The rear castors of a warehouse robot each need a carrier that hangs the base on the castor and also holds equipment above it. Take the castor's swivel axis as zero, x rearward and y outward. The castor's top plate has four M8 holes at ±36, ±36. Three base posts with M8 threads stand at (−61, 66), (−53, −66) and (63, −58), their tops level with the castor's. Fixed on top are a cover post (M8) at (25, 48), a battery (M6) at (−23, −73) and (43, −73), and small units (M5) at (−11, −42), (−11, 28), (51, −39), (51, 11), (−56, −49) and (−56, 49). Electronics begin at x = −78. The castor pushes up with 2.3 kN, and its wheel trails 22 mm in any direction. The left side mirrors the right; 2,000 are needed a year.

Castor and posts end at the same height, so a flat plate joins them. With every hole going straight through, the same plate turned over fits the other side.

I laser-cut it from 9.5 mm mild steel S235, then drill and tap it. The longest span, between the two outer posts, is 175 mm. A 2.3 kN push at its middle gives 2,300 × 175/4 = 100 Nm, and the castor's trail adds up to 2,300 × 22/2 = 25 Nm. The section there is 156 mm wide after the holes, which makes about 53 MPa, well under the steel's 235 MPa yield.

The thickness also gives the M8 holes 9.5 mm of thread, so no nuts are needed under the equipment. Three 9 mm clearance holes take the post screws. The outline follows the outermost holes, with corners of radius 10, and stops 5 mm short of the electronics.

CAD program (CadQuery, mm):

```python
"""Castor plate, right side. x and y are measured from the robot's centre, so the castor's swivel axis stands at REAR_CASTOR, not at zero; the underside is z = 0."""

import cadquery as cq

SIDES = (1, -1)
T_10 = 9.53
CLEAR = {3: 3.4, 4: 4.5, 5: 5.5, 6: 6.6, 8: 9, 10: 11}
CORNER_SCREW = (340, 256)
REAR_CASTOR = (315, 208)
CASTOR_PITCH = 72
CASTOR_POSTS = [(254, 274), (262, 142), (378, 150)]
BATTERY_BOLTS = [(292, 135), (358, 135)]
UNIT_A, UNIT_B, UNIT_C = (304, 201, 35), (366, 194, 25), (259, 208, 49)  # on the castor plates: x, y, half the pitch of the screws


def grid(dx, dy, x=0, y=0):
    """The four corners of a screw pattern."""
    return [(x + i * dx, y + j * dy) for j in SIDES for i in SIDES]


def holes(plate, points, d):
    """Through holes along z."""
    return plate.faces(">Z").workplane(origin=(0, 0, 0)).pushPoints(points).hole(d)


def castor_bolts(x, y):
    return grid(CASTOR_PITCH / 2, CASTOR_PITCH / 2, x, y)


def castor_plate_blank():
    """Carries a rear castor, and bridges three posts of the base"""
    (x0, y1), (_, y0), (x1, _) = CASTOR_POSTS
    corner = (CORNER_SCREW[0] + 18, CORNER_SCREW[1] + 12)
    points = [(x0 - 12, y0 - 14), (x1 + 14, y0 - 14), (x1 + 14, UNIT_B[1] + 14), corner, (x0 - 12, y1 + 16)]
    return cq.Workplane("XY").polyline(points).close().extrude(T_10).edges("|Z").fillet(10)


def unit_bolts(unit):
    x, y, half = unit
    return [(x, y + k * half) for k in SIDES]


CASTOR_PLATE_TAPS = {8: castor_bolts(*REAR_CASTOR) + [CORNER_SCREW], 6: BATTERY_BOLTS, 5: unit_bolts(UNIT_A) + unit_bolts(UNIT_B) + unit_bolts(UNIT_C)}

plate = holes(castor_plate_blank(), CASTOR_POSTS, CLEAR[8])
for d, points in CASTOR_PLATE_TAPS.items():
    plate = holes(plate, points, d)

result = plate
```
